A belt roller needs an axle that can be shifted to tighten the belt and then stays put. One per robot, 60 a year.

All distances count from the face of a 3 mm side plate. The plate has a slot 6.6 wide and 10 between its end centres. A washer 17 across and 3 thick, with a 6.4 mm hole, lies on each side of the plate and bridges the slot. The roller has a 10 mm bore, is 19.5 long, and should run centred 13 from the plate. It must not come off. A sheet guard stands 27 from the plate.

The belt pushes sideways on the middle of the roller with up to 590 N. The plate's rear side is open to a hex key; on the roller's side there is room for a thin spanner. The place is wet and dusty.

The roller's length and the 3 mm washer settle the shank: 20 long, so that the roller has 0.5 of end play and sits at 13. Its diameter is 9.9, for 0.1 of running play. A head of 16 × 2.5 keeps the roller on and ends 1.5 mm short of the guard.

One M6 screw from behind clamps the stud, so its foot is tapped 10 deep. With 6 kN of clamping force, friction at 0.15 holds 900 N against the belt's 590. The foot's edge is broken by only 0.2, because the wider the foot, the better it resists tipping: the belt's moment is 590 × 10 = 5.9 N m.

While the screw is turned, the stud would turn with it. Two flats, 13 across, on the head take a spanner. The piece is turned from stainless 303 bar, which cuts well and doesn't rust under the grease.

The part in CadQuery (millimetres):

```python
"""Idler stud. The idler runs greased on it; a spanner holds its head while the screw in its foot is tightened.

z counts from the foot, which stands on the washer, 3 from the plate's face, and points away from the plate.
"""

import math
import cadquery as cq

BREAK = 0.5
IDLER_BORE = 10
STUD_L, STUD_PLAY, STUD_TAP, STUD_HEAD_D, STUD_HEAD_T, STUD_FLATS, STUD_BREAK = 20, 0.1, 10, 16, 2.5, 13, 0.2  # the idler's stud

TAP_DRILL, THREAD_PITCH = {3: 2.5, 4: 3.3, 5: 4.2, 6: 5, 8: 6.8}, {3: 0.5, 4: 0.7, 5: 0.8, 6: 1, 8: 1.25}


def drill_depth(thread, depth):
    return depth + math.ceil(3 * THREAD_PITCH[thread])


def tapped_hole(thread, depth):
    """A tapped hole up from the origin, its drilled end in the drill's point."""
    drill_r, drilled = TAP_DRILL[thread] / 2, drill_depth(thread, depth)
    point = drill_r / math.tan(math.radians(59))
    return half_section([(0, 0), (thread / 2, 0), (thread / 2, depth), (drill_r, depth), (drill_r, drilled), (0, drilled + point)])


def half_section(corners):
    """Corners (radius, z) revolved about z."""
    return cq.Workplane("XZ").polyline(corners).close().revolve(360, (0, 0, 0), (0, 1, 0))


r, head, top = (IDLER_BORE - STUD_PLAY) / 2, STUD_HEAD_D / 2, STUD_L + STUD_HEAD_T
stud = half_section([(0, 0), (r - STUD_BREAK, 0), (r, STUD_BREAK), (r, STUD_L), (head, STUD_L), (head, top - BREAK), (head - BREAK, top), (0, top)])
flats = (
    cq.Workplane("XY", origin=(0, 0, STUD_L))
    .rarray(STUD_FLATS + head, 1, 2, 1)
    .rect(head, STUD_HEAD_D)
    .extrude(STUD_HEAD_T)
)

result = stud.cut(flats).cut(tapped_hole(6, STUD_TAP))
```
